Tool plate of a guided cylinder: it ties three rods together and carries the customer's tooling. Datum: piston rod axis, x across the short side, y along the long side.
- Piston rod at (0, 0), end 15 mm across; guide rods at (7, ±62.5), ends 23.9 mm. Each has an M10 thread 19 mm deep.
- The rods must be able to settle to their bushes' exact pitch before they are fixed.
- Tooling on the outer face, which must be left flat: four M10 on 40 × 80 mm, four M8 on 60 × 144 mm, 6 mm dowels at (±28, 0). Tools change often.
- Up to 6,100 N at the centre, when an end stop catches the load; side load 208 N.
- Retracted, the cylinder's body starts 7 mm behind the rod ends. Stay within its 78 × 162 mm outline.
- 1,500 a year, indoors.

Frequent tool changes wear threads and dowel holes, so the plate is C45 steel, milled from flat bar and zinc plated. It measures 76 × 160 × 12 mm.

With the tool held only by the M8 corner holes, at y = ±72, the centre sees 6,100 × 144 / 4 = 220 N m. Screw and dowel holes leave about 47 mm of full-depth width there, so the stress is near 195 N/mm²; C45 yields at about 340.

The rods stand in seats 2 mm deep, 24 and 15.5 mm across. Those are 0.1 and 0.5 mm larger than the rod ends, so the rods find their pitch and are then clamped. All three seats are cut in one set-up.

Low-head M10 screws sink into 17 × 6.3 mm counterbores and leave the tool face flat. That leaves 3.7 mm of steel under each head: the price of a thin plate. Tool threads and dowel holes go right through.

CAD program (OpenSCAD, mm):

```openscad
// Yoke plate.

$fn = 96;
eps = 0.01;

M8 = 8;
M10 = 10;
EDGE = 0.4;  // edge break
LEAD_IN = 0.5;
YOKE_T = 12;
ROD_X = 7;
ROD_PITCH = 125;
ROD_XY = [[ROD_X, -ROD_PITCH / 2], [ROD_X, ROD_PITCH / 2]];
YOKE_W = 76;
YOKE_L = 160;
YOKE_CHAMFER = 1.5;
YOKE_RECESS = 2;  // the rods find the bushes' pitch in their seats before they are tightened
GUIDE_SEAT_D = 24;
PISTON_ROD_SEAT_D = 15.5;
YOKE_CLEAR = 10.5;
YOKE_COUNTERBORE = 17;
YOKE_COUNTERBORE_DEPTH = 6.3;
TOOL_PITCH = [40, 80];
TOOL_CORNER_PITCH = [60, 144];
TOOL_DOWEL_D = 6;
TOOL_DOWEL_X = 28;

// The four corners of a centred hole pattern.
function grid(pitch) =
    [for (s = [[-1, -1], [1, -1], [1, 1], [-1, 1]]) [s.x * pitch.x / 2, s.y * pitch.y / 2]];

// A place on the bottom face, with z out of the metal.
module facing_down(xy) {
    translate([xy.x, xy.y, 0])
        rotate([180, 0, 0])
            children();
}

// A hole of [diameter, depth] steps down from the origin, with a chamfered mouth.
module hole(steps, mouth) {
    last = len(steps) - 1;
    rotate_extrude()
        polygon([
            [0, eps],
            [steps[0][0] / 2 + mouth + eps, eps],
            for (i = [0:last])
                each [
                    [steps[i][0] / 2, i == 0 ? -mouth : -steps[i - 1][1]],
                    [steps[i][0] / 2, -steps[i][1]]
                ],
            [0, -steps[last][1]]
        ]);
}

YOKE_SEATS = [[ROD_XY[0], GUIDE_SEAT_D], [[0, 0], PISTON_ROD_SEAT_D], [ROD_XY[1], GUIDE_SEAT_D]];
TOOL_DOWEL_XY = [[-TOOL_DOWEL_X, 0], [TOOL_DOWEL_X, 0]];

module yoke_outline() {
    hull() {
        square([YOKE_W - 2 * YOKE_CHAMFER, YOKE_L], center = true);
        square([YOKE_W, YOKE_L - 2 * YOKE_CHAMFER], center = true);
    }
}

module yoke_blank() {
    hull() {
        linear_extrude(YOKE_T)
            offset(delta = -EDGE)
                yoke_outline();
        translate([0, 0, EDGE])
            linear_extrude(YOKE_T - 2 * EDGE)
                yoke_outline();
    }
}

module yoke() {
    through = YOKE_T + eps;
    difference() {
        yoke_blank();

        // Rod seats and sunk screws
        for (seat = YOKE_SEATS) {
            translate([seat[0].x, seat[0].y, YOKE_T])
                hole([[seat[1], YOKE_RECESS]], mouth = EDGE);
            facing_down(seat[0])
                hole([[YOKE_COUNTERBORE, YOKE_COUNTERBORE_DEPTH], [YOKE_CLEAR, through]], mouth = EDGE);
        }

        // Tool face: four M10, M8 in the corners, two 6 H7 dowel holes
        for (xy = grid(TOOL_PITCH))
            facing_down(xy)
                hole([[M10, through]], mouth = LEAD_IN);
        for (xy = grid(TOOL_CORNER_PITCH))
            facing_down(xy)
                hole([[M8, through]], mouth = LEAD_IN);
        for (xy = TOOL_DOWEL_XY)
            facing_down(xy)
                hole([[TOOL_DOWEL_D, through]], mouth = EDGE);
    }
}

yoke();
```
